- Front half of a gripper's collision cover.
- Datum: gripper axis; fingertips z = 0; front is -y.
- Back half: meets it at y = 0; 2.2 mm screws from the front at x = ±28.6, z = 84.
- Metal core: front face y = -13; 3.1 mm holes, 3.2 mm deep, at x = ±15, z = 75.5. Below z = 72 it reaches y = -17.5.
- Upper cover: overlaps from z = 112, opening about 75 x 53 mm, with 6.6 mm scallops for the key at x = ±17.5, y = -25.3.
- Bottom rim: overlaps below z = 56.8; its ledge at y = -20.7, z = 49.8 must be caught.
- Corner panels, 1.5 mm thick, lie flush and hide the screws; each snaps in with two clips, 3.4 mm wide, at about x = ±25, z = 62 and x = ±29.2, z = 102.
- Side flaps (sensor flaps) at both ends, hinged at x = ±27.2, z = 48.9 in open seats in the rim, where this part must hold them down; a switch window at +x, z = 99 to 116, under a flap that snaps over its sill; a 3.3 mm light rod at y = -2.9, z = 93.8.
- Label: 24 x 9.5 mm.
- Mounting screws, M4, at x = ±17, y = -17, heads at z = 138.5: a ball-end key (30° at most) must reach them from below, and loose screws must not fall out.
- 1,500 a year.

So many seats in one curved wall make it a moulding, in PA6-GF30 for stiffness and knocks. The visible wall is 2 mm. Under the panels the surface steps back by 1.6 mm and about 1.4 mm of wall stays behind them.

Two pegs enter the core's holes and set the height, and ribs bear on its face, so a push on the cover goes into metal. The screw wells run to y = -2, which leaves 2 mm under the heads, and the panels cover them. Pegs, ribs, wells and bosses all point along y, the way the mould opens. The light rod's hole runs along x, so it needs a slide.

The mounting screws lie above the shell's edge. Two grooves leaning 27.5° continue upward as chutes to z = 132.3. They guide the key within its 30°, and the loose screws rest on their tops.

At the foot, a springy hook 9 mm wide and 0.9 mm thick catches the rim's ledge. The label lies in its own shallow seat within a hollow whose edges flow into the face.

The part in CadQuery (millimetres):

```python
"""Front shell."""

import math
import cadquery as cq

DRAFT = 1  # degrees, on the bosses for the panels' clips
WALL = 2  # the visible wall
THIN_WALL = 1.5  # corner panels, rim and flaps
BODY_ROWS = [(42, 32.6, 23.2), (85, 36.2, 25.4), (128, 37.5, 26.5)]  # height, half length, half width
FACE_R, END_R, CORNER_R = 120, 46, 6
SHELL_Z = (51.2, 123.5)  # both ends lie inside the rim and the upper cover
BACKING = 3  # the shell's inner face behind the panels
RIM_EDGE = [(18.2, 56.8), (24, 52.4)]  # x, z: the mitre between rim and panel
PANEL_FACE_TOP, PANEL_PEAK_Z = (28, 108.4), 109.8  # x, z
PANEL_END_EDGE = [(19.3, PANEL_PEAK_Z), (13.9, 107.7), (8, 68.5)]  # y, z
PANEL_CLIPS, PANEL_CLIP_W, PANEL_CLIP_Y, CLIP_BOSS_D = [(25, 62, -1), (29.2, 102, 1)], 3.4, (18.8, 14), 7  # x, z, side of the barb; y of rib and catch
RECESS_ROWS, RECESS_SLOPE, RECESS_BLEND = [(104, 17), (61.8, 11.2)], 33, 1.4  # height and half width of the label recess
RECESS_FLOOR = [(103, 26.0), (65.5, 21.3)]  # height, y
RECESS_RUN_OUT, RECESS_ROUND, RECESS_RISE = (65, 61), 0.8, 0.06  # heights between which its foot runs out; its soft edge; its flanks end so far off the face
LABEL_Z = 92.3
LABEL_Y = 23.8
LABEL_SIZE = (24, 9.5)
SCALLOP_AT, SCALLOP_D = (17.5, 25.3), 6.6  # a ball-end key reaches the mounting screws here
SCALLOP_Z, KEY_SLANT, CHUTE_WALL, CHUTE_TOP = 113.5, 27.5, 1.6, 132.3  # the chute that leads the key to the screw, and on which the loose screw rests
SHELL_SCREW_X = 28.6
SHELL_SCREW_Z = 84
SHELL_SCREW_Y = 2
SHELL_RIBS_Z, SHELL_PEG_X, SHELL_PEG_D = (75.5, 108), 15, 3
PRY_HALF = 7.6
HOOK_Y, HOOK_T, HOOK_HALF, HOOK_BARB, HOOK_Z = 20.7, 0.9, 4.5, 0.75, (48.1, 49.8)  # the snap hook that catches the rim
LAMP_Y, LAMP_Z, PIPE_D, PIPE_X = 2.9, 93.8, 3.5, (21.4, 36.5)
WINDOW_HALF, WINDOW_Z, WINDOW_R, SILL_SLOPE = 7.5, (99, 116), 4.5, 40  # behind the switch flap
HEAD_TOP = 156
PASS_D = 2.5
DETENT_HALF = 2.2
SILL_X = 34.85
DOOR_EDGE = [(9.6, 68.5), (17.1, 52.4)]  # y, z
DOOR_HINGE = (27.2, 48.9)
KNUCKLE_R = 2
LATCH_HALF = 4.3
CLIP_T = 1.1
CLIP_BARB = 0.6
CLIP_ROOM = 0.85
CORE_HALF = (20, 13)
FAR = 70  # beyond every piece
SIDES = (-1, 1)
CHUTE_HALF = SCALLOP_D / 2 + CHUTE_WALL + 0.4


def at_x(x):
    """A sketch plane across x: its axes are y and z."""
    return cq.Plane.named("YZ", (x, 0, 0))


def at_y(y):
    """A sketch plane across y: its axes are x and z, and it faces -y."""
    return cq.Plane.named("XZ", (0, y, 0))


def tan(degrees):
    return math.tan(math.radians(degrees))


def together(pieces):
    """Several pieces on one stack."""
    return cq.Workplane().newObject([shape for piece in pieces for shape in piece.vals()])


def block(x, y, z):
    """A box between two values on each axis."""
    return cq.Workplane("XY", origin=(min(x), min(y), min(z))).box(*(abs(b - a) for a, b in (x, y, z)), centered=False)


def pin(start, end, d, end_d=None):
    """A cylinder, or a cone, between two points."""
    start = cq.Vector(start)
    way = cq.Vector(end) - start
    if end_d:
        return cq.Workplane(obj=cq.Solid.makeCone(d / 2, end_d / 2, way.Length, start, way))
    return cq.Workplane(obj=cq.Solid.makeCylinder(d / 2, way.Length, start, way))


def drafted_pin(start, end, d, angle=DRAFT):
    """A boss or a core pin of diameter d at its free end, which widens toward its start."""
    return pin(start, end, d + 2 * tan(angle) * math.dist(start, end), d)


def drafted_bar(x, y, z, width, height, depth, angle=0.6):
    """A rectangular bar centred on x and z, which starts at y and widens toward -y."""
    more = 2 * tan(angle) * depth
    return (
        cq.Workplane("XZ", origin=(x, y, z))
        .rect(width, height)
        .workplane(offset=depth)
        .rect(width + more, height + more)
        .loft(ruled=True)
    )


def outline(points):
    """A sketch through points (u, v) or (u, v, corner radius)."""
    sketch = cq.Sketch().face(cq.Wire.makePolygon([cq.Vector(p[0], p[1], 0) for p in points], close=True))
    for p in points:
        if len(p) == 3:
            sketch = sketch.vertices(cq.selectors.NearestToPointSelector((p[0], p[1], 0))).fillet(p[2]).reset()
    return sketch


def prism(plane, points, depth, taper=0):
    """An outline drawn on a plane and extruded; a positive taper narrows it."""
    return cq.Workplane(plane).placeSketch(outline(points)).extrude(depth, taper=taper)


def both_sides(points):
    """A half outline completed by its mirrored half."""
    return [*points, *((-p[0], *p[1:]) for p in reversed(points))]


def body_section(z, a, b, inset):
    """The body's outline at height z, half length a and half width b, moved in by inset."""
    face_centre, end_centre = cq.Vector(0, b - FACE_R, z), cq.Vector(a - END_R, 0, z)
    span, near, far = end_centre - face_centre, FACE_R - CORNER_R, END_R - CORNER_R
    along = (near**2 - far**2 + span.Length**2) / (2 * span.Length)
    corner = face_centre + span.normalized() * along + cq.Vector(span.y, -span.x, 0).normalized() * math.sqrt(near**2 - along**2)
    to_face, to_end, r = (corner - face_centre).normalized(), (corner - end_centre).normalized(), CORNER_R - inset
    quarter = [corner + to_end * r, corner + (to_face + to_end).normalized() * r, corner + to_face * r]
    half = [*quarter, cq.Vector(0, b - inset, z), *(cq.Vector(-p.x, p.y, z) for p in reversed(quarter)), cq.Vector(inset - a, 0, z)]
    ring = [*half, *(cq.Vector(-p.x, -p.y, z) for p in half), half[0]]
    return cq.Wire.assembleEdges([cq.Edge.makeThreePointArc(*ring[k:k + 3]) for k in range(0, 16, 2)])


def skin(inset=0):
    """The body's outer form, or one that lies inset under it."""
    return cq.Workplane(obj=cq.Solid.makeLoft([body_section(*row, inset) for row in BODY_ROWS]))


def grown(points, by):
    """The corners of an outline whose sides are moved out by so much; corner radii stay."""
    ring = [cq.Vector(p[0], p[1], 0) for p in points]
    side = math.copysign(1, sum(a.cross(b).z for a, b in zip(ring, ring[1:] + ring[:1])))
    moved = []
    for k, p in enumerate(ring):
        n, m = (cq.Vector(d.y, -d.x, 0).normalized() * side for d in (p - ring[k - 1], ring[(k + 1) % len(ring)] - p))
        q = p + (n + m) * (by / (1 + n.dot(m)))
        moved.append((q.x, q.y, *points[k][2:]))
    return moved


def rim_zone(grow=0):
    """All below the rim's upper edge."""
    return prism(at_y(FAR), grown(both_sides([*RIM_EDGE, (FAR, RIM_EDGE[1][1]), (FAR, 0)]), grow), 2 * FAR)


def door_zone(grow=0, top=None, corner=(2,)):
    """The end of the body that a sensor flap takes up."""
    (top_y, top_z), (low_y, low_z) = DOOR_EDGE
    edge = both_sides([(top_y - 0.4, top or top_z, *corner), (low_y, low_z), (low_y, 0)])
    return prism(at_x(DOOR_HINGE[0] - KNUCKLE_R - grow), grown(edge, grow), FAR)


def panel_end_zone(grow=0):
    """A front corner panel, as seen along x."""
    (peak_y, peak_z), (top_y, top_z), (low_y, low_z) = PANEL_END_EDGE
    (door_top_y, door_top_z), (door_low_y, door_low_z) = DOOR_EDGE
    edge = [(-40, peak_z + 8), (-peak_y, peak_z), (-top_y, top_z, 2), (-low_y, low_z), (0.4 - door_top_y, door_top_z), (-door_low_y, door_low_z), (-40, door_low_z)]
    return prism(at_x(0), grown(edge, grow), FAR)


def panel_zone(grow=0):
    """The front corner of the body that a panel takes up."""
    edge = [RIM_EDGE[0], (*PANEL_FACE_TOP, 2), (33.3, PANEL_PEAK_Z), (40, PANEL_PEAK_Z + 1), (40, RIM_EDGE[1][1]), RIM_EDGE[1]]
    return prism(at_y(0), grown(edge, grow), FAR).intersect(panel_end_zone(grow))


RECESS_TILT = math.degrees(math.atan2(RECESS_FLOOR[0][1] - RECESS_FLOOR[1][1], RECESS_FLOOR[0][0] - RECESS_FLOOR[1][0]))
LABEL_PLANE = cq.Plane(origin=(0, -LABEL_Y, LABEL_Z), xDir=(1, 0, 0), normal=(0, -1, -tan(RECESS_TILT)))


def between(rows, z):
    """The value at height z on the straight line through two rows of height and value."""
    (a, u), (b, v) = rows
    return u + (v - u) * (z - a) / (b - a)


def recess_section(z, share):
    """Across the label recess at a share of its depth: an arched floor, and flanks that flow into the face."""
    ray = cq.Edge.makeLine(cq.Vector(0, -FAR, z), cq.Vector(0, 0, z))
    face = -min(v.Y for v in ray.intersect(skin().val()).Vertices())
    full = face - between(RECESS_FLOOR, z)
    depth, half = (full + RECESS_RISE) * share, between(RECESS_ROWS, z) + RECESS_ROUND * (1 - 1.5 * (1 - share) ** 2)
    flat = half - 2 * RECESS_ROUND - full * tan(35)
    at = lambda x, down: cq.Vector(x, down - RECESS_RISE - face + x**2 / (2 * FACE_R), z)
    left, right = (cq.Edge.makeBezier([at(s * flat, depth), at(s * (flat + half) / 2, depth), at(s * (flat + half) / 2, 0), at(s * half, 0)]) for s in SIDES)
    outside = cq.Wire.makePolygon([at(half, 0), at(half, -4), at(-half, -4), at(-half, 0)])
    return cq.Wire.assembleEdges([left, cq.Edge.makeThreePointArc(at(-flat, depth), at(0, depth), at(flat, depth)), right, *outside.Edges()])


def label_recess():
    """The hollow in the front face, which deepens downward and runs out at its foot."""
    top, (deepest, end) = RECESS_ROWS[0][0] + 1, RECESS_RUN_OUT
    trough = cq.Solid.makeLoft([recess_section(z, 1) for z in (top, (top + deepest) / 2, deepest)])
    foot = cq.Solid.makeLoft([recess_section(deepest + (end - deepest) * k / 4, math.cos(k * math.pi / 8) ** 2) for k in range(5)])
    return cq.Workplane(obj=trough).union(cq.Workplane(obj=foot))


def recess_back(depth):
    """The label recess as it bulges inside the shell, behind a wall of this depth."""
    (top_z, top_half), (low_z, low_half) = RECESS_ROWS
    edge = both_sides([(top_half, top_z + 2), (low_half, low_z, 6.4 + 1.3 * depth)])
    floor = cq.Vector(0, FACE_R / math.cos(math.radians(RECESS_TILT)) - RECESS_FLOOR[0][1], RECESS_FLOOR[0][0])
    lean = cq.Vector(0, -tan(RECESS_TILT), 1) * 50
    inward = cq.Plane(origin=(0, -28, 0), xDir=(1, 0, 0), normal=(0, 1, 0))
    arch = cq.Workplane(cq.Plane(origin=floor - lean, xDir=(1, 0, 0), normal=lean)).circle(FACE_R - depth).extrude(100)
    return (
        prism(inward, [(p[0], -p[1], *p[2:]) for p in grown(edge, 1.3 * depth + 4 * tan(RECESS_SLOPE))], 8.2 + depth, RECESS_SLOPE)
        .cut(arch)
        .faces("%CYLINDER")
        .sort(lambda f: f.Area())
        .last()
        .edges()
        .filter(lambda e: e.Center().z < top_z - 4)
        .fillet(RECESS_BLEND)
    )


def key_plane(side):
    """At the foot of a chute, with z along its floor and y toward the core."""
    return cq.Plane(origin=(side * SCALLOP_AT[0], -SCALLOP_AT[1], SCALLOP_Z), xDir=(1, 0, 0), normal=(0, tan(KEY_SLANT), 1))


def key_groove(side, wall=0):
    """The slanted groove in the shell behind a scallop, or its back."""
    r = SCALLOP_D / 2 - 0.2
    return cq.Workplane(key_plane(side)).workplane(offset=-6).center(0, wall - 10).slot2D(20, 2 * (r + wall), 90).extrude(36)


def chute_zone(side):
    """Above the shell's edge, all that lies behind the lips of a chute."""
    lip = 0.2 - SCALLOP_D / 2
    behind = cq.Workplane(key_plane(side)).center(0, (lip + FAR) / 2).box(2 * CHUTE_HALF, FAR - lip, 2 * FAR)
    return behind.intersect(block((-FAR, FAR), (-FAR, 0), (SHELL_Z[1] - 0.5, HEAD_TOP)))


def shell_openings():
    """The openings behind the three flaps."""
    door = door_zone(-1.2, DOOR_EDGE[0][1] + 1.3)
    (low, high), x = WINDOW_Z, SILL_X + 0.1
    window = prism(at_x(SILL_X - 5), [(1, low), (-WINDOW_HALF, low, WINDOW_R), (-WINDOW_HALF, high), (1, high)], 10)
    lead_in = prism(at_y(1), [(x, low), (x + 3, low - 3 * tan(SILL_SLOPE)), (x + 3, low + 1), (x, low + 1)], DETENT_HALF + 1.4)  # for the flap's detent
    return [door, door.mirror("YZ"), window, lead_in]


def shell_wells(seat):
    return [drafted_pin((s * SHELL_SCREW_X, -30, SHELL_SCREW_Z), (s * SHELL_SCREW_X, -seat, SHELL_SCREW_Z), 4.5, 0.6) for s in SIDES]


def pipe_hole():
    return pin((PIPE_X[1] - 6, -LAMP_Y, LAMP_Z), (FAR, -LAMP_Y, LAMP_Z), PIPE_D)


def clip_plane(x, z, side):
    """Across the middle of a panel's clip, with x along it and the barb's side up; the origin lies on that side of the tongue."""
    return cq.Plane(origin=(x, 0, z + side * (CLIP_T + CLIP_ROOM) / 2), xDir=(0, 1, 0), normal=(side, 0, 0))


def clip_slots():
    """The shell's slots for the panels' clips, with a lead-in that presses the barb aside."""
    (rib, catch), half, slots = PANEL_CLIP_Y, PANEL_CLIP_W / 2 + 0.1, []
    profile = [(-30, -CLIP_T - CLIP_ROOM - 0.2), (-catch, -CLIP_T - CLIP_ROOM), (-catch, 0.05), (1.6 - rib, 0.1), (0.2 - rib, CLIP_BARB + 0.2), (-30, CLIP_BARB + 0.35)]
    for s in SIDES:
        for x, z, side in PANEL_CLIPS:
            width = drafted_bar(s * x, -catch, z, 2 * half, 6, 16)
            slots.append(cq.Workplane(clip_plane(s * x, z, side)).polyline(profile).close().extrude(3, both=True).intersect(width))
    return slots


def shell_half(seat, hole_d):
    """A shell as it lies in front; its screw wells end at y = -seat, with holes of hole_d."""
    mirrored = lambda zone: [zone, zone.mirror("YZ")]
    floor = THIN_WALL + 0.1
    covered = [*mirrored(panel_zone(0.1)), *mirrored(door_zone(0.15, corner=())), rim_zone(0.1)]
    backed = [*mirrored(panel_zone(1.4)), *mirrored(door_zone(1.4).intersect(block((0, FAR), (-FAR, -LATCH_HALF - 2), (0, HEAD_TOP)))), rim_zone(1.5)]
    room = (
        skin(WALL)
        .cut(together(backed))
        .union(skin(BACKING))
        .cut(together([recess_back(WALL), *(key_groove(s, CHUTE_WALL) for s in SIDES)]))
    )
    shell = (
        skin()
        .cut(together(covered))
        .union(skin(floor))
        .cut(room)
        .intersect(prism(at_x(-FAR), [(0, SHELL_Z[0]), (0, SHELL_Z[1]), (-40, SHELL_Z[1] - 40 * tan(0.6)), (-40, SHELL_Z[0] + 40 * tan(0.6))], 2 * FAR))
        .cut(together(shell_openings()))
        .cut(block((-PRY_HALF - 1, PRY_HALF + 1), (-FAR, 0), (0, RIM_EDGE[0][1] + 0.1)))
    )

    # Inside: ribs and pegs that bear on the core, bosses, and ledges that keep the sensor flaps in their seats
    pieces = [drafted_bar(0, -CORE_HALF[1], z, 2 * SHELL_PEG_X - 3, 1, 15) for z in SHELL_RIBS_Z]
    for s in SIDES:
        pieces += [
            drafted_pin((s * SHELL_PEG_X, -28, SHELL_RIBS_Z[0]), (s * SHELL_PEG_X, 2.5 - CORE_HALF[1], SHELL_RIBS_Z[0]), SHELL_PEG_D - 0.1, 0.6),
            drafted_pin((s * SHELL_SCREW_X, -28, SHELL_SCREW_Z), (s * SHELL_SCREW_X, 0, SHELL_SCREW_Z), 6.8, 0.6),
            *(drafted_pin((s * x, -28, z), (s * x, -PANEL_CLIP_Y[1], z), CLIP_BOSS_D) for x, z, _ in PANEL_CLIPS),
            drafted_bar(s * (SHELL_SCREW_X + 5), 0, SHELL_SCREW_Z, 6, 1.2, 20),
            drafted_bar(s * (DOOR_HINGE[0] - 0.6), 3 - DOOR_EDGE[1][0], SHELL_Z[0] + 0.7, 2.6, 1.4, 8),
        ]
    inner = (
        block((-PRY_HALF - 2, PRY_HALF + 2), (-FAR, HOOK_T - HOOK_Y), (RIM_EDGE[0][1] + 0.1, RIM_EDGE[0][1] + 1.7))
        .union(together(pieces))
        .intersect(skin(floor + 0.2))
        .cut(recess_back(1))
    )
    shell = shell.union(inner)

    # Two chutes go on up to the mounting screws
    below_top = prism(at_x(-FAR), [(0, CHUTE_TOP + 0.15), (-40, CHUTE_TOP + 0.15 - 40 * tan(0.6)), (-40, 0), (0, 0)], 2 * FAR)
    shell = shell.union(together([key_groove(s, CHUTE_WALL).intersect(chute_zone(s)).intersect(below_top) for s in SIDES]))

    # The hook for the rim
    low, high = HOOK_Z
    root = RIM_EDGE[0][1] + 1
    hook = [(-HOOK_Y, root), (-HOOK_Y, high), (-HOOK_Y - HOOK_BARB, high), (-HOOK_Y - HOOK_BARB, high - 0.3), (0.1 - HOOK_Y, low), (HOOK_T - HOOK_Y, low), (HOOK_T - HOOK_Y, root)]
    shell = shell.union(prism(at_x(-HOOK_HALF), hook, 2 * HOOK_HALF))

    label = cq.Workplane(LABEL_PLANE).slot2D(LABEL_SIZE[0] + 0.4, LABEL_SIZE[1] + 0.4).extrude(3)
    holes = cq.Workplane(at_y(1)).pushPoints([(s * SHELL_SCREW_X, SHELL_SCREW_Z) for s in SIDES]).circle(hole_d / 2).extrude(30)
    return (
        shell.cut(together([label_recess(), *(key_groove(s) for s in SIDES)]))
        .cut(label)
        .cut(together([*shell_wells(seat), *clip_slots(), pipe_hole()]))
        .cut(holes)
    )


result = shell_half(SHELL_SCREW_Y, PASS_D)
```
